On top of the rover's mast is a flat plate, 100 mm square, with four M4 threads on a 78 mm circle at 45°. On it goes a pan actuator that turns the camera head. We need the mount between the two.

The actuator is a cylinder, 50 mm across and 56 mm long, and stands upright with its output on top. Its back has four M3 threads on a 38 mm circle at 45°. A fixed lead leaves its side 9 mm above the back; the lead's stiff sleeve is 6 mm thick and ends 30 mm from the axis. The lead can't be unplugged there, and it must point aft.

Above the output a 74 mm turret turns, with its underside 64 mm above the mast plate. The mount carries 35 N and a pan torque of up to 4.8 N m, outdoors among blowing sand. Two a year.

The lead that can't be unplugged shapes this part. A closed cup would protect the actuator, but the sleeve could never get in. So the cup has a 7 mm slot aft, open to its rim, and the actuator slides down with its lead in place.

It is turned from 6061, with a 50.2 mm bore and a 62 mm barrel. That outside puts the wall at 31 mm radius, 1 mm beyond the sleeve's tip, so the stiff part stays sheltered.

The floor is 6 mm thick. The actuator's screws come from below into counterbores 3.5 mm deep, so their heads stay clear of the mast plate. Floor and actuator together make 62 mm, the height of the cup, which ends 2 mm under the turret.

A 90 mm foot, 4 mm thick, takes the M4 screws outside the barrel, where a key reaches them with the actuator fitted. At 4.8 N m they share only 4.8 / 0.039 = 123 N.

The part in FreeCAD (millimetres):

```python
"""Pan base."""

import math
import FreeCAD as App
import Part
from FreeCAD import Vector

PAN_PCD = 78
HEAD_DRIVE_D = 50
HEAD_DRIVE_L = 56
HEAD_BACK_PCD = 38
OUTLET_Z = 9
PAN_BASE_D = 62
PAN_FLOOR = 6
PAN_SLOT = 7
PAN_PORT_Z = PAN_FLOOR + OUTLET_Z
CLEAR = {3: 3.4, 4: 4.5, 5: 5.5, 6: 6.6}
HEAD_ROOM = {3: 6.5, 4: 8, 5: 10, 6: 11}


def polar(r, degrees):
    return r * math.cos(math.radians(degrees)), r * math.sin(math.radians(degrees))


def ring_of(pcd, count, start=0):
    return [polar(pcd / 2, start + k * 360 / count) for k in range(count)]


def turned(corners):
    """The body of revolution about z with these (radius, z) corners."""
    points = [Vector(r, 0, z) for r, z in corners]
    face = Part.Face(Part.makePolygon(points + points[:1]))
    return face.revolve(Vector(0, 0, 0), Vector(0, 0, 1), 360)


top = PAN_FLOOR + HEAD_DRIVE_L
outer = PAN_BASE_D / 2
inner = HEAD_DRIVE_D / 2 + 0.1
base = turned([
    (0, 0),
    (45 - 0.3, 0), (45, 0.3),
    (45, 4 - 0.5), (45 - 0.5, 4),
    (outer, 4),
    (outer, top - 0.6), (outer - 0.6, top),
    (inner + 0.6, top), (inner, top - 0.6),
    (inner, PAN_FLOOR),
    (0, PAN_FLOOR),
])

cutters = []
for x, y in ring_of(PAN_PCD, 4, 45):
    cutters.append(Part.makeCylinder(CLEAR[4] / 2, 4, Vector(x, y, 0)))
base = base.cut(cutters)

# counterbored from underneath
for x, y in ring_of(HEAD_BACK_PCD, 4, 45):
    base = base.cut(Part.makeCylinder(HEAD_ROOM[3] / 2, 3.5, Vector(x, y, 0)))
    base = base.cut(Part.makeCylinder(CLEAR[3] / 2, PAN_FLOOR, Vector(x, y, 0)))

# open to the rim, so that the actuator goes in with its lead
r = PAN_SLOT / 2
left, right = Vector(-r, 0, PAN_PORT_Z), Vector(r, 0, PAN_PORT_Z)
left_top, right_top = Vector(-r, 0, top + r), Vector(r, 0, top + r)
slot = Part.Wire([
    Part.Arc(left, Vector(0, 0, PAN_PORT_Z - r), right).toShape(),
    Part.LineSegment(right, right_top).toShape(),
    Part.LineSegment(right_top, left_top).toShape(),
    Part.LineSegment(left_top, left).toShape(),
])
base = base.cut(Part.Face(slot).extrude(Vector(0, PAN_BASE_D, 0)))

result = base.removeSplitter()
Part.show(result)
```
